Garlic is pressed through this plate in a hand press, in strands no wider than 3 mm, and the plate must swing up about the press's hinge for wiping yet never come off. With the hinge centre as datum (x along the press, y up), it turns on a 4 mm pin inside a fork slot 11.1 mm wide and of 4.25 mm radius. It lies 40° below x in a chamber 17.6 mm wide between its ears at the hinge and 19.4 mm behind (both taken level with the hinge; each side closes in 1° going down), with a rear wall of 37.4 mm radius, on ledges 2 mm in from its outer face. That face follows an arc of 75 mm radius about (54.6, 44.2), and the window, at the ledges, is 12.6 mm wide up to 14.6 mm out and 18 to 18.6 mm from there to 36 mm. A hard piece can put 1,220 N on one spot, 23 mm out. As the press shuts, 44 studs on its plunger enter the holes from within and push the pulp out. They are up to 4 mm long and taper from 1.8 to 1.1 mm. They stand 3.6 mm apart in 12 rows of 3, 2, 3, 2, 3, 4, 5, 4, 5, 4, 5 and 4, the first row 5.9 mm out and the others 2.5 mm apart. With the press wide open, the nose of the cap that carries the plunger comes up to a plane 4.55 mm from the hinge, square to a line 222° counterclockwise from x, and the plate must clear it. It is rinsed after each use, and 100,000 are made yearly.

Deep, tapered holes in a curved plate come cheapest from core pins, so the sieve is die cast in zinc alloy No. 3 and chrome plated. All 44 holes run one way. Pins and stubs from the two die halves meet at a 2.1 mm waist, from which each hole widens both ways. The outer mouths are ovals of 2.6 × 2.2 mm.

Bending sets the thickness. A hard piece gives 1,220 × 8.4 × 13 / 21.4 = 6.2 N·m, and a row of five holes leaves only about 7 mm of metal. The inner face therefore has a flatter radius, 165 mm, which makes the plate about 5.1 mm thick in the span. The stress there is about 206 MPa against a yield of 221 MPa. The hole edges see more, may take some set and need a proof test.

The hub is bored 4.2 mm, loose on the pin, so the ledges carry the squeeze. A stepped rim rests on them, with 0.25 mm of room all round.

CAD program (CadQuery, mm):

```python
"""Sieve, built level: the hinge centre is the origin, x runs along the plate and y along its holes.

Turned 40 degrees down about z, it lies as in the press.
"""

import cadquery as cq
from math import cos, radians, sin, sqrt, tan

HALF = 12  # half the width of the head
DRAFT = 1  # degrees, on cores and slides
CROWN = 0.4
EAR_R = 4.7
FACE_R = 75  # the perforated face, which runs into the ears
FACE_AIM = 39  # degrees from the hinge to the centre of that face
FACE_CENTRE = ((FACE_R - EAR_R) * cos(radians(FACE_AIM)), (FACE_R - EAR_R) * sin(radians(FACE_AIM)), 0)
CHAMBER_R = 37.4  # the rear wall is an arc about the hinge
CHAMBER_HALF, EARS_HALF = 9.7, 8.8  # between the walls and between the ears, level with the hinge
WALLS = dict(side=[(4.2, EARS_HALF, 20), (13, CHAMBER_HALF, 20)], rear=(CHAMBER_R, 1.8))
WINDOW = dict(side=[(8.4, 6.5, 0.7), (8.4, 9.15, 1.8), (13, CHAMBER_HALF - 0.1, 20)], rear=(36, 2.6))
LEAD_IN = 0.5  # on the edges of chamber, sieve and plunger that pass each other
LEDGE_T, LEDGE_R = 2, 0.7  # the ledges' thickness, and the radius at their roots
SIEVE_TILT = 40
SIEVE_GAP = 0.25
SIEVE_FRONT = 4.1
BED_R, BED_AT = 165, 1.8  # the bed's radius, and how far it passes from the hinge
BED_CENTRE = cq.Location((0, BED_R - BED_AT, 0))
OUTSIDE = (cq.Location(FACE_CENTRE), FACE_R)
BED = (cq.Location((0, 0, 0), (0, 0, 1), -SIEVE_TILT) * BED_CENTRE, BED_R)
SIEVE_BEVEL = [(2, -4.3), (2, -8), (14, -6.6)]  # clears the nose of the wide open cap
HOLE_ROWS = [3, 2, 3, 2, 3, 4, 5, 4, 5, 4, 5, 4]
FIRST_ROW, ROW_PITCH, HOLE_PITCH, HOLE_D = 5.9, 2.5, 3.6, 2.1
HOLE_MOUTH = (2.6, 2.2)  # oval outside
WAIST, HOLE_TAPER = 1.2, 2  # the holes are narrowest so far in, and widen by so many degrees to where the studs enter
HUB_R, HUB_HALF, HUB_HOLE = 4, 5.4, 4.2  # a little loose on the rivet, so that the ledges take the squeeze
HUB_WEB = [(0, 0), (3.3, -5), (4.5, -5), (4.5, -2.2), (SIEVE_FRONT, -1.8), (HUB_R, 0)]  # from the hub to the plate


def dish(depth, face=OUTSIDE):
    """All that lies so far or further inside a face of the sieve."""
    centre, radius = face
    r, reach = radius - depth, HALF + 1
    side = r - CROWN * (reach / HALF) ** 2
    part = (
        cq.Workplane("XZ")
        .moveTo(side, -reach)
        .threePointArc((r, 0), (side, reach))
        .lineTo(0, reach)
        .lineTo(0, -reach)
        .close()
        .revolve(360, (0, 0), (0, 1))
    )
    return cq.Workplane(obj=part.val().moved(centre))


def well(plan, gap=0):
    """The room within a plan, which widens toward the rim, less a gap all round."""
    (r, corner), top, deep = [size - gap for size in plan["rear"]], 20, 28
    side = [(-10, plan["side"][0][1]), *[(x, z) for x, z, _ in plan["side"]], (50, plan["side"][-1][1])]
    outline = cq.Wire.makePolygon([cq.Vector(x, z, 0) for x, z in both_sides(side)], close=True)
    for x, z, radius in plan["side"]:
        corners = [v for v in outline.Vertices() if abs(v.X - x) + abs(abs(v.Y) - z) < 0.01]
        outline = outline.fillet2D(radius, corners)
    slope = tan(radians(DRAFT))
    rim = outline.offset2D(top * slope - gap, "intersection")[0]
    bottom = rim.offset2D(-(top + deep) * slope, "intersection")[0].translate(cq.Vector(0, 0, top + deep))
    room = (
        cq.Workplane(obj=cq.Solid.makeLoft([rim, bottom], True))
        .rotate((0, 0, 0), (1, 0, 0), 90)
        .translate((0, top, 0))
    )
    c, s = cos(radians(DRAFT)), sin(radians(DRAFT))
    wall = (
        cq.Workplane("XY")
        .moveTo(-r, 0)
        .threePointArc((0, -r), (r * c, -r * s))
        .lineTo(r * c + 2 * top * s, -r * s + 2 * top * c)
        .lineTo(-r, 2 * top)
        .close()
        .extrude(HALF, both=True)
    )
    return (
        room.intersect(wall)
        .faces("%CYLINDER")
        .edges()
        .filter(lambda e: e.Center().x > r / 2 and abs(e.Center().z) > EARS_HALF - 1)
        .fillet(corner)
    )


def floored(room, depth, radius, face=OUTSIDE):
    """A room down to a depth inside a face of the sieve, with the edges of its floor rounded."""
    return room.intersect(dish(depth, face)).faces("%REVOLUTION").edges("not <X").fillet(radius)


def both_sides(side):
    """A plan, from its one side."""
    return [*[(x, -z) for x, z in side], *side[::-1]]


def hole_rows(depth, face=OUTSIDE):
    """Each row of the sieve's holes, in the sieve's own axes: its places at that depth."""
    centre, radius = (cq.Location((0, 0, 0), (0, 0, 1), SIEVE_TILT) * face[0]).toTuple()[0], face[1]
    for row, count in enumerate(HOLE_ROWS):
        x = FIRST_ROW + row * ROW_PITCH
        y = centre[1] - sqrt((radius - depth) ** 2 - (x - centre[0]) ** 2)
        yield [cq.Location((x, y, (k - (count - 1) / 2) * HOLE_PITCH), (1, 0, 0), 90) for k in range(count)]


def hole_cores():
    """The cores of those holes, which meet at the waist: the pins of the inlets, and the stubs of the mouths."""
    over, reach = 1.5, 4.5  # both reach out of the curved plate
    pin = cq.Solid.makeCone(
        HOLE_D / 2,
        HOLE_D / 2 + reach * tan(radians(HOLE_TAPER)),
        reach,
        cq.Vector(0, 0, 0),
        cq.Vector(0, 0, -1),
    )
    stub = (
        cq.Workplane("XY")
        .circle(HOLE_D / 2)
        .workplane(offset=over * WAIST)
        .ellipse(*[(HOLE_D + over * (size - HOLE_D)) / 2 for size in HOLE_MOUTH])
        .loft()
        .val()
    )
    return [[core.moved(place) for places in hole_rows(WAIST) for place in places] for core in (pin, stub)]


def sieve_plate():
    """A curved plate that lies flush in the window, and swings out on its hub for cleaning."""
    web = (
        cq.Workplane("XY")
        .circle(HUB_R)
        .extrude(HALF, both=True)
        .union(cq.Workplane("XY").polyline(HUB_WEB).close().extrude(HALF, both=True))
    )
    hub = (
        cq.Workplane("XZ")
        .rect(4 * HUB_R, 2 * HUB_HALF)
        .extrude(2 * HUB_R, both=True, taper=DRAFT)
        .intersect(web)
    )
    pad = floored(well(WINDOW, SIEVE_GAP), 0, LEAD_IN)  # the pad that fills the window
    rim = floored(well(WALLS, SIEVE_GAP), LEDGE_T, LEDGE_R - 0.1)  # the rim that lies on the ledges
    front = cq.Workplane("YZ", origin=(SIEVE_FRONT, 0, 0)).rect(4 * HALF, 4 * HALF).extrude(4 * HALF)
    bevel = cq.Workplane("XY").polyline(SIEVE_BEVEL).close().extrude(HALF, both=True)
    return (
        pad.union(rim)
        .cut(dish(0, BED))
        .rotate((0, 0, 0), (0, 0, 1), SIEVE_TILT)
        .intersect(front)
        .union(hub)
        .cut(bevel)
    )


sieve = sieve_plate()
for cores in hole_cores():
    sieve = sieve.cut(cq.Compound.makeCompound(cores))
sieve = sieve.cut(cq.Workplane("XY").circle(HUB_HOLE / 2).extrude(HALF, both=True))

result = sieve
```
